- Cover of a toy quadcopter, 200,000 a year; it closes over the motors and holds four bumpers. Must survive 1.5 m falls at 18 g.
- Datum: floor, rotor square's centre, z up; mm. Joint at z 10; sides are R18.8 arcs centred 30.6 out on x and y.
- Motors at (±18.5, ±18.5): 6 diameter, tops z 16.2. Propeller hubs, 3.1 diameter, start at z 16.8; blades sweep above z 20.
- Outboard of each motor, a springy loop: inner radius 6.05, window 37° wide, top z 11.35.
- Bumpers rest at z 14.8. Each has a tongue, radius 3.9 to 5.0 over 60°, 4.7 deep, with a 0.4 inward detent 3.3 down. Below a 1.1 neck the tongue's outside tapers to radius 4.45; two ribs at ±18° reach radius 5.16 at the neck. Flanks start at radius 3.9, 33.5° a side, and open 20.4° a side.
- Board top z 13.35, clamped 15 from centre: pins 1.7 (45°) and 1.1 (225°) to z 14.95; 1.4 screws (135°, 315°) to z 16.1.
- Pressure sensor at (5.3, -2.4), top z 14.3, under 2 mm foam squeezed to 1.4.

The cover is an ABS injection moulding with 0.95 mm walls, but about 1.6 mm round the motors, where sink may show. It is shaped to leave a two-part mould without slides.

The crown is a shallow R56 dome, 19.6 mm high, which stays under the blades. Over each motor a collar forms a lip at z 16.4, 0.2 mm above the can, so a slightly long motor can't hold the joint open. Its 4.7 mm hole clears the turning hub by 0.8 mm a side.

Each lug reaches radius 6.35, so it overlaps its loop by 0.3 mm; a ramp below spreads the loop on closing. The bumper's socket has 0.12 mm of play, which the tongue's two ribs take up, and a ledge for the detent. The tongue takes sideways knocks first; two horns, 0.2 mm clear of the bumper's flanks, back it up.

Four bosses clamp the board: two fit the pins, and two have 1.1 mm pilots that end 0.5 mm past the screw tips. A fifth, hollow boss ends at z 15.7 and holds the foam, which keeps glue away from the sensor.

The part in CadQuery (millimetres):

```python
"""Upper shell."""

import math
import cadquery as cq

ENVELOPE, HEIGHT = 74, 24
MOTOR_PITCH = 37
MOTOR_RADIUS = MOTOR_PITCH / math.sqrt(2)
ARMS = (45, 135, 225, 315)
SEAM = 10
WALL = 0.95
DRAFT = 1
LEAD_IN = 0.3
ROOT_R = 0.25  # inside corners
WAIST, SCOOP_R, SCOOP_LEAN = 11.8, 18.8, 3
ARM_END = 24
CROWN_TOP, CROWN_R, CROWN_BLEND = 19.6, 56, 2.3
BELLY_ROOM = [(1.85, 7.4, 9.3, 5.7), (2.1, 8.0, 9.8, 5.9), (2.7, 8.75, 10.45, 6), (3.9, 9.75, 11.2, 5.1), (5.4, 11.6, 12.6, 3.7),
              (6.7, 14.1, 14.5, 2.7), (7.8, 16.9, 16.9, 2.2), (8.55, 19.6, 19.6, 2), (9, 22, 22, 2), (9.25, 23.8, 23.8, 2)]
MOTOR_D = 6
MOTOR_L = 12
MOTOR_SEAT, MOTOR_PLAY = 4.2, 0.2  # end play under the collar's lip, so that a long motor cannot hold the latch open
MOTOR_TOP = MOTOR_SEAT + MOTOR_L
LIP = MOTOR_TOP + MOTOR_PLAY
POD_R, SHOULDER = 4.7, 14.8
COLLAR_R, COLLAR_HOLE_R = 3.7, 2.35
COLLAR_TOP = LIP + WALL
RIM_H = 0.8  # the rim round the collar's top steps in, to leave the mould
PAD_R, PAD_ANGLE, PAD_FOOT, PAD_BLEND = 5.95, 80, 98, 0.7
POD_FLAT = 4.55  # a flat band runs up each side
HORN_T, HORN_OUT, HORN_TOP, HORN_PLAY = 1, 1.1, COLLAR_TOP - 0.4, 0.2
BORE_R = 3.05
LOOP_IN = PAD_R + 0.1
LUG_ANGLE = 32
LUG_H = 1.25
LUG_RAMP = 0.5
BARB = 0.3
GUARD_CORNER_R, GUARD_CORNER_ANGLE = 3.2, 13
GUARD_CORNER_AT = ((ENVELOPE - MOTOR_PITCH) / 2 - GUARD_CORNER_R) / math.cos(math.radians(45 - GUARD_CORNER_ANGLE))
GUARD_ROOT_R = 3.9
GUARD_ROOT_ANGLE = 33.5
TONGUE_T = 1.1
TONGUE_TIP_T = 0.55
TONGUE_NECK = 1.1
TONGUE_ANGLE = 60
TONGUE_PLAY = 0.12
DETENT = 0.4
DETENT_AT = 3.3
TONGUE_LEDGE = SHOULDER - DETENT_AT
CELL = (14, 20, 8.5)  # over all: an 851418 pouch and 2 mm of protection strip under the tape at its -y end
CELL_GAP = 1.1  # under and over the cell, filled by foam: 1.6 of give in all, for 0.85 of swelling
FLOOR = BELLY_ROOM[0][0]
CELL_Z = FLOOR + CELL_GAP
BOARD_T = 0.8
BOARD_Z = CELL_Z + CELL[2] + CELL_GAP
BOARD_TOP = BOARD_Z + BOARD_T
POST_AT = 15
PIN_PLAY = 0.2
BOSS_WALL = 0.9
PINS = {45: 1.7, 225: 1.1}  # arm: diameter; the thick pin enters one boss only, and so keys the board and the upper shell
BOSS_FLOOR = 16.6  # the bosses are cored up to the crown's wall
SCREW_PILOT = 1.1
BAROMETER_AT, BAROMETER, BAROMETER_FOAM = (5.3, -2.4), (2, 2.5, 0.95), (3.5, 3.5, 2)
FOAM_SQUEEZE, FOAM_BOSS_D, FOAM_BOSS_BORE = 0.6, 3.3, 1.5  # the foam sticks to a boss in the crown, so no glue lies on the sensor's vent
FOAM_Z = BOARD_TOP + BAROMETER[2] - FOAM_SQUEEZE


def lean(height, angle=DRAFT):
    return height * math.tan(math.radians(angle))


def polar(radius, angle):
    return cq.Vector(radius * math.cos(math.radians(angle)), radius * math.sin(math.radians(angle)), 0)


def at_pods(body):
    shape = body.val()
    return cq.Workplane("XY").polarArray(MOTOR_RADIUS, ARMS[0], 360, len(ARMS)).eachpoint(lambda loc: shape.moved(loc), True)


def post(arm):
    return cq.Location(polar(POST_AT, arm), cq.Vector(0, 0, 1), arm)


def turned(outline, angle=360):
    """A solid of revolution about z from (radius, height) corners, centred on +x if it is a sector."""
    return (
        cq.Workplane("XZ")
        .polyline(outline)
        .close()
        .revolve(angle, (0, 0, 0), (0, 1, 0))
        .rotate((0, 0, 0), (0, 0, 1), -angle / 2)
    )


def crown(inset=0):
    """The body above the seam. With an inset it is the room inside, and reaches below the seam."""
    bottom = SEAM - inset
    dome = (
        cq.Workplane("XY")
        .sphere(CROWN_R - inset)
        .rotate((0, 0, 0), (0, 1, 0), 90)
        .translate((0, 0, CROWN_TOP - CROWN_R))
    )
    scoop = cq.Solid.makeCone(SCOOP_R + inset - lean(2, SCOOP_LEAN), SCOOP_R + inset + lean(SEAM + 2, SCOOP_LEAN), SEAM + 4)
    scoops = (
        cq.Workplane("XY", origin=(0, 0, SEAM - 2))
        .polarArray(WAIST + SCOOP_R, 0, 360, len(ARMS))
        .eachpoint(lambda loc: scoop.moved(loc), True)
    )
    return (
        cq.Workplane("XY", origin=(0, 0, bottom))
        .circle(ARM_END)
        .extrude(HEIGHT - SEAM)
        .intersect(dome)
        .cut(scoops)
        .faces("%SPHERE")
        .edges("not %CIRCLE")
        .fillet(CROWN_BLEND - inset)
    )


def guard_side():
    """The guard's straight flank on +y: from the root's corner to where it meets the round corner."""
    root, centre = polar(GUARD_ROOT_R, GUARD_ROOT_ANGLE), polar(GUARD_CORNER_AT, GUARD_CORNER_ANGLE)
    way = centre - root
    angle = math.degrees(math.atan2(way.y, way.x) + math.asin(GUARD_CORNER_R / way.Length))
    return root, centre + polar(GUARD_CORNER_R, angle + 90), angle


def behind_guard(height):
    """A point on the drafted face that the guard's root and tongue lean on."""
    return GUARD_ROOT_R - lean(height - TONGUE_LEDGE, DRAFT * 0.55), height


def tongue_socket():
    """Through the pad, with a lead-in at its mouth. Below the ledge it opens into the motor's bore, and takes the detent."""
    outer, throat, below = GUARD_ROOT_R + TONGUE_T + TONGUE_PLAY, GUARD_ROOT_R + TONGUE_TIP_T + DETENT + TONGUE_PLAY, SEAM - 0.1
    return turned([behind_guard(SHOULDER), behind_guard(TONGUE_LEDGE), (MOTOR_D / 2, TONGUE_LEDGE), (MOTOR_D / 2, below), (throat + lean(TONGUE_LEDGE - below), below),
                   (throat, TONGUE_LEDGE), (outer - lean(TONGUE_NECK), SHOULDER - TONGUE_NECK), (outer, SHOULDER - 0.2), (outer + 0.2, SHOULDER)], angle=TONGUE_ANGLE + 2 * math.degrees(TONGUE_PLAY / POD_R))


def between_flats():
    """A slab whose two faces trim a pod's sides, and lean in from the seam both ways."""
    half = POD_FLAT - lean(SEAM)
    return (
        cq.Workplane("YZ")
        .polyline([(half, 0), (POD_FLAT, SEAM), (half, 2 * SEAM), (-half, 2 * SEAM), (-POD_FLAT, SEAM), (-half, 0)])
        .close()
        .extrude(2 * POD_R, both=True)
    )


def upper_pod():
    """Barrel that swells into the pad under the guard, stepped collar with its rim, the latch lug and the two horns that flank the guard."""
    lug_r, lug_top, lug_in = LOOP_IN + BARB, SEAM + LUG_H, PAD_R - 0.6
    root, _, flank = guard_side()
    rim_z = COLLAR_TOP - RIM_H
    outline = (
        cq.Sketch()
        .arc((0, 0), PAD_R, -PAD_ANGLE / 2, PAD_ANGLE)
        .segment(polar(PAD_R, PAD_ANGLE / 2), polar(POD_R, PAD_FOOT / 2))
        .arc((0, 0), POD_R, PAD_FOOT / 2, 360 - PAD_FOOT)
        .segment(polar(POD_R, -PAD_FOOT / 2), polar(PAD_R, -PAD_ANGLE / 2))
        .assemble()
        .vertices()
        .fillet(PAD_BLEND)
    )
    collar = turned([(0, SHOULDER), behind_guard(SHOULDER), behind_guard(rim_z), (COLLAR_R, rim_z),
                     (COLLAR_R - lean(RIM_H), COLLAR_TOP), (0, COLLAR_TOP)]).faces(">Z").edges().fillet(0.3)
    lug = turned([(lug_in, SEAM - LUG_RAMP), (LOOP_IN - 0.1, SEAM - LUG_RAMP), (lug_r, SEAM + 0.2), (lug_r, lug_top), (lug_in, lug_top)], angle=LUG_ANGLE)
    tip = root + polar(HORN_OUT, flank) + polar(HORN_T / 2 + HORN_PLAY, flank + 90)
    middle = tip - polar(3 / 2, flank)
    horn = (
        cq.Workplane("XY", origin=(0, 0, SHOULDER - 0.3))
        .pushPoints([(middle.x, middle.y)])
        .slot2D(3, HORN_T, flank)
        .extrude(HORN_TOP - SHOULDER + 0.3, taper=DRAFT)
    )
    return (
        cq.Workplane("XY", origin=(0, 0, SEAM))
        .placeSketch(outline)
        .extrude(SHOULDER - SEAM, taper=DRAFT * 0.6)
        .faces(">Z")
        .edges()
        .fillet(0.15)
        .intersect(between_flats())
        .union(collar)
        .union(lug)
        .union(horn)
        .union(horn.mirror("XZ"))
    )


def upper_pod_room():
    """Bore for the motor, hole for the hub and the socket for the guard's tongue."""
    mouth = BORE_R + lean(LIP - SEAM, DRAFT * 0.55)
    bore = turned([(0, SEAM - 0.1), (mouth + LEAD_IN + 0.1, SEAM - 0.1), (mouth, SEAM + LEAD_IN), (BORE_R, LIP), (COLLAR_HOLE_R, LIP),
                   (COLLAR_HOLE_R, COLLAR_TOP - 0.15), (COLLAR_HOLE_R + LEAD_IN, COLLAR_TOP + 0.15), (0, COLLAR_TOP + 0.15)])
    # the bore's top corner, third in size after the hub's hole and its lead-in
    return bore.edges(cq.selectors.RadiusNthSelector(2)).fillet(ROOT_R).union(tongue_socket())


def boss_bore(diameter):
    return turned([(0, BOARD_TOP - 0.1), (diameter / 2 + LEAD_IN, BOARD_TOP - 0.1), (diameter / 2, BOARD_TOP + 0.2),
                   (diameter / 2 - lean(BOSS_FLOOR - BOARD_TOP, 0.6), BOSS_FLOOR), (0, BOSS_FLOOR)])


def make_upper_shell():
    face, taper = FOAM_Z + BAROMETER_FOAM[2], lean(CROWN_TOP - FOAM_Z)
    foam_boss = turned([(FOAM_BOSS_BORE / 2, face), (FOAM_BOSS_D / 2, face), (FOAM_BOSS_D / 2 + taper / 2, CROWN_TOP),
                        (FOAM_BOSS_BORE / 2 - taper / 2, CROWN_TOP)]).translate((*BAROMETER_AT, 0))
    bores = {arm: PINS[arm] + PIN_PLAY if arm in PINS else SCREW_PILOT for arm in ARMS}

    room = crown(WALL)
    for arm, bore in bores.items():
        boss = cq.Solid.makeCone(bore / 2 + BOSS_WALL, bore / 2 + BOSS_WALL + lean(SEAM, 0.6), SEAM)
        room = room.cut(cq.Workplane(obj=boss.moved(post(arm) * cq.Location((0, 0, BOARD_TOP)))))
        # where the boss meets the ceiling
        at = polar(POST_AT, arm)
        root = cq.selectors.BoxSelector((at.x - 2.5, at.y - 2.5, BOARD_TOP + 1), (at.x + 2.5, at.y + 2.5, CROWN_TOP), boundingbox=True)
        room = room.edges(root).fillet(ROOT_R)
    room = room.cut(foam_boss)

    shell = crown().union(at_pods(upper_pod())).cut(room).cut(at_pods(upper_pod_room()))
    for arm, bore in bores.items():
        shell = shell.cut(cq.Workplane(obj=boss_bore(bore).val().moved(post(arm))))
    return shell


result = make_upper_shell()
```
